This rod joins a sway bar's lever to a rear suspension arm on a model truck, so that one wheel's rise twists the bar.

- From the upper joint's centre, the lower one lies 94.4 mm down, 25.9 mm forward and 2 mm outward.
- Both joints are bought spherical bearings, 8 mm across and 4 mm wide, on M3 screws. They must be held without play.
- The upper screw runs across the truck and the lower one along it.
- The lower joint works in a pocket of the arm, 8.2 mm long and 16 mm across the truck.
- The rod pushes and pulls with about 7 N.
- It swings up to 25 degrees at each end, in mud and water.
- 10,000 a year, the same part left and right.

The joints are √(94.4² + 25.9² + 2²) = 97.9 mm apart. Since the two screws cross, the rod's eyes stand at right angles to each other. A bought turnbuckle with two rod ends would also do this, but nothing here needs adjusting, so one moulding replaces it.

I use glass-filled nylon. Each eye is 11 mm across and 4 mm wide, with a 7.94 mm seat that grips the 8 mm bearing by press fit. The rod leans 15 degrees along the truck, and the lower eye leans with it in the arm's pocket. It reaches 5.5 × sin 15.3° + 2 × cos 15.3° = 3.4 mm to either side of the joint's centre, where the pocket has 4.1 mm, so 0.7 mm is to spare. The lever is nearly level, so the rod hardly leans further in use.

The load is small, so stiffness against buckling decides the bar. It is 3.2 mm thick and widens from 3.6 mm at the upper eye to 7 mm at the lower. Even if it were 3.6 mm wide throughout, it would hold about 50 N against the 7 N required. A side core from each side forms the upper eye.

The part in CadQuery (millimetres):

```python
"""Sway link. Its two eyes stand at right angles.

x runs along the rod from the upper eye's centre to the lower's, z along the lower eye's bore.
"""

from math import cos, radians, sin
import cadquery as cq

WHEELBASE = 370
TYRE_R = 74
AXLE_Z = TYRE_R
DRAFT = 1
ARM_Y = 26
ARM_Z = -13
BALL_W = 8
EYE_T = 4
REAR_SWAY = (11, 50)
SWAY_PIVOT = (320, 152)
LEVER_Y = 81
LEVER_T = 6
LEVER_L = 65
LEVER_RISE = 3

EYE_SEAT = 8
LEVER_WAY = cq.Vector(cos(radians(LEVER_RISE)), 0, sin(radians(LEVER_RISE)))
LINK_TOP = cq.Vector(SWAY_PIVOT[0], LEVER_Y - (LEVER_T + BALL_W) / 2, SWAY_PIVOT[1]) + LEVER_WAY * LEVER_L
LINK_FOOT = cq.Vector(WHEELBASE - REAR_SWAY[0], ARM_Y + REAR_SWAY[1], AXLE_Z + ARM_Z)
SWAY_LINK_L = (LINK_TOP - LINK_FOOT).Length


def pad(corners, height):
    """Extrudes an outline both ways from the XY plane, with draft."""
    return cq.Workplane("XY").polyline(corners).close().extrude(height, both=True, taper=DRAFT)


def eye(plane, origin=(0, 0, 0)):
    return (
        cq.Workplane(plane, origin=origin)
        .circle(11 / 2)
        .circle((EYE_SEAT - 0.06) / 2)
        .extrude(EYE_T / 2, both=True)
    )


result = (
    pad([(6, -1.8), (16, -3.2), (SWAY_LINK_L - 4, -3.5), (SWAY_LINK_L - 4, 3.5), (16, 3.2), (6, 1.8)], 1.6)
    .union(pad([(4, -1.8), (9, -1.8), (9, 1.8), (4, 1.8)], 1.7))
    .union(eye("XZ"))
    .union(eye("XY", (SWAY_LINK_L, 0, 0)))
)
```
